- Two of these hold a touchscreen in a window of a front panel, its face flush with the panel's.
- Datum: the panel's front face, z = 0, and the screen's mid-height, y = 0.
- Screen: 134 mm high in its front 6 mm, 122 mm high behind that, and 34 mm deep in all. Its back has M4 threads at y = ±45 on the line of each strap.
- Panel: 1.2 mm sheet, with 2.9 mm holes at y = ±75 on the same line. Only small screw heads may show in front.
- Behind the panel there is free room to y = ±100.
- A firm finger presses with 30 N, at worst all on one strap.
- Indoors, dry.
- The screen must come out for replacement.
- Needed: 400 a year.

Flushness should come from the part itself, without packing. A hat section does that: the ears lie on the back of the panel, and the crown lies 34 mm behind the panel's face, exactly the screen's depth. The legs stand 134.4 mm apart, which leaves 0.2 mm above and below the screen.

It is folded from 1.2 mm galvanised sheet, 26 mm wide. The screen's back is stiff and bears on the crown. Between the screws the crown bows away from it, so even a press in the middle reaches the crown only at the screws or nearer the legs. At worst the finger presses over one screw, and the crown takes all 30 N there, 23 mm from one leg and 113 mm from the other. That is about 570 N mm. Across the 4.5 mm hole 21.5 mm of width remain, so the stress is some 110 MPa. The sheet yields at 140 MPa or more, so it holds.

The ears end 7 mm beyond their holes. These are 4.2 mm for M2.5 clinch nuts, so small screws go in from the front and nobody has to hold a nut behind the panel. The strap is symmetrical and fits either side.

The model, in FreeCAD:

```python
"""Screen strap."""

import math

import FreeCAD as App
import Part
from FreeCAD import Vector

SIDES = (-1, 1)
CLEAR = {2.5: 2.9, 3: 3.4, 4: 4.5, 5: 5.5, 6: 6.6}  # ISO 273
CLINCH = {2.5: (4.2, 6.3, 1.5), 3: (4.2, 6.3, 1.5), 4: (5.4, 7.9, 2)}  # hole, body, high
SHEET = 1.2
SCREEN_H = 134
SCREEN_D, SCREEN_FIX = 34, 45
SCREEN_EAR = 75
STRAP_W, STRAP_END, FLUSH_GAP = 26, 7, 0.2


def holes(solid, place, points, d, depth):
    """Holes that go in against z from place."""
    drills = [Part.makeCylinder(d / 2, depth, place + Vector(x, y, 0), Vector(0, 0, -1)) for x, y in points]
    return solid.cut(drills)


def rounded(points, ways, radii):
    """Edges along the points, with an arc at each square bend."""
    edges = []
    start = points[0]
    for p, a, b, radius in zip(points[1:], ways, ways[1:], radii):
        before, after = p - a * radius, p + b * radius
        middle = p + (b - a) * (radius * (1 - math.sqrt(0.5)))
        edges.append(Part.LineSegment(start, before).toShape())
        edges.append(Part.Arc(before, middle, after).toShape())
        start = after
    edges.append(Part.LineSegment(start, points[-1]).toShape())
    return edges


def folded(points, t, length, r=None):
    """Sheet with square bends, its length centred on the YZ plane. The points follow one face; the metal lies to their left."""
    r = r or t
    path = [Vector(-length / 2, y, z) for y, z in points]
    ways = [(b - a).normalize() for a, b in zip(path, path[1:])]
    lefts = [Vector(0, -w.z, w.y) * t for w in ways]
    back = [path[0] + lefts[0], *(p + a + b for p, a, b in zip(path[1:], lefts, lefts[1:])), path[-1] + lefts[-1]]
    radii = [(r + t, r) if a.cross(b).x > 0 else (r, r + t) for a, b in zip(ways, ways[1:])]
    edges = rounded(path, ways, [front for front, _ in radii])
    edges += rounded(back, ways, [rear for _, rear in radii])
    edges += [Part.LineSegment(path[k], back[k]).toShape() for k in (0, -1)]
    section = Part.Face(Part.Wire(Part.sortEdges(edges)[0]))
    return section.extrude(Vector(length, 0, 0))


def hat(height, depth, ear):
    """A strap that holds a unit flush with the panel whose face is at z = 0."""
    h, end = height / 2 + FLUSH_GAP, ear + STRAP_END
    sheet = folded([(end, -SHEET), (h, -SHEET), (h, -depth), (-h, -depth), (-h, -SHEET), (-end, -SHEET)], SHEET, STRAP_W)
    return holes(sheet, Vector(0, 0, -SHEET), [(0, -ear), (0, ear)], CLINCH[2.5][0], SHEET)


strap = hat(SCREEN_H, SCREEN_D, SCREEN_EAR)
strap = holes(strap, Vector(0, 0, -SCREEN_D), [(0, s * SCREEN_FIX) for s in SIDES], CLEAR[4], SHEET)

result = strap
Part.show(result)
```
